Design the chamber that holds the corns in a table pepper mill; the user must see how full it is. Take the face it stands on as zero.

Below zero there is a socket 37.7 mm across, narrowing 0.6° a side, with 8.5 mm of free depth; its first 0.5 mm is opened out to 42 mm across. Around it are six slots, 2.4 mm wide, 2.15 mm deep and reaching radius 22.5 mm. The base is 48.6 mm across at the top.

The mill's head turns on the chamber. Its flat rim, 41 mm across, runs at 62.5 mm height. Inside the rim is a bore of 36.3 mm, narrowing 0.6° a side and closed 12 mm up, with a 0.5 mm chamfer at its mouth. Total side play should be about 0.3 mm.

A 5 mm square shaft runs up the centre. The chamber passes 2 N m from base to hand and carries 200 N down. It must hold 25 g of peppercorns, at about 0.5 g/cm³. Food contact, wiped only; 20,000 a year.

Visible stock and food contact lead to clear acrylic, injection moulded in a polished tool and annealed.

The outside is widest at the foot, 46.6 mm, and narrows in a smooth curve to a 40 mm shoulder. The bore also narrows upwards, from 34 to 31 mm. Cavity and core can therefore part at the foot, with no seam up the clear wall. Filled to 10 mm under the rim, the bore holds 805 mm² × 70 mm = 56 cm³, or 28 g.

The neck is 36 mm across and 10 mm tall. It gives the head 0.15 mm a side and stays 2 mm short of the closed end, so the shoulder alone takes the thrust.

At the other end, a 37.4 mm spigot goes 8 mm into the socket. Six keys, 2 × 2 mm, fill the slots with room for glue. At 2 N m each key carries 2000 / 20.6 / 6 = 16 N.

CAD program (OpenSCAD, mm):

```openscad
// Reservoir.

$fn = 96;

DRAFT = 0.6;  // of the mouldings
BLEND = 0.5;
BODY_FOOT_R = 23.3;
BODY_TOP_R = 20;
BODY_H = 62.5;
FLARE_R = 22;
FLARE_H = 10;
FLARE_LAND = 2;
BORE_FOOT_R = 17;
BORE_TOP_R = 15.5;
KEYS = 6;
KEY_W = 2;
KEY_R = 22.3;
FRONT = -90;  // one key faces the front
KEY_H = 2;
NECK_R = 18;
NECK_H = 10;
SPIGOT_R = 18.7;
SPIGOT_H = 8;
SLOPE = tan(DRAFT);

STEPS = 16;  // segments per profile arc
EPS = 0.01;

top = BODY_H + NECK_H;

// the waist leaves the shoulder at the draft angle
waist_w = FLARE_R - BODY_TOP_R;
waist_h = BODY_H - FLARE_H;
lean = atan2(waist_w, waist_h);

// distance from a drafted root to the end of its blend
root = BLEND * tan(45 - DRAFT / 2);

function arc(centre, r, from, to) = [
    for (i = [0 : STEPS])
        let (a = from + (to - from) * i / STEPS)
            centre + r * [cos(a), sin(a)]
];

// hollow arc down from p to q, leaving p at angle a to the vertical; q is left out
function hollow(p, q, a) =
    let (
        chord = q - p,
        turn = atan2(chord[0], -chord[1]) - a,
        r = norm(chord) / 2 / sin(turn),
        centre = p + r * [cos(a), sin(a)]
    )
    [
        for (i = [0 : STEPS - 1])
            let (t = a + 2 * turn * i / STEPS)
                centre - r * [cos(t), sin(t)]
    ];

module reservoir() {
    rotate_extrude()
        polygon(concat(
            hollow([BODY_TOP_R, BODY_H], [FLARE_R, FLARE_H], DRAFT),
            hollow([FLARE_R, FLARE_H], [BODY_FOOT_R, FLARE_LAND], 2 * lean - DRAFT),
            [[BODY_FOOT_R, FLARE_LAND], [BODY_FOOT_R, 0]],
            // blend the root of the spigot
            arc([SPIGOT_R + root, -BLEND], BLEND, 90, 180 - DRAFT),
            [
                [SPIGOT_R - SPIGOT_H * SLOPE, -SPIGOT_H],
                [BORE_FOOT_R, -SPIGOT_H],
                [BORE_TOP_R, top],
                [NECK_R - NECK_H * SLOPE, top]
            ],
            // blend the root of the neck
            arc([NECK_R + root, BODY_H + BLEND], BLEND, 180 + DRAFT, 270)
        ));
}

// keys against twisting
module keys() {
    for (i = [0 : KEYS - 1])
        rotate(FRONT + i * 360 / KEYS)
            translate([BORE_FOOT_R, -KEY_W / 2, -KEY_H])
                cube([KEY_R - BORE_FOOT_R, KEY_W, KEY_H + EPS]);
}

union() {
    reservoir();
    keys();
}
```
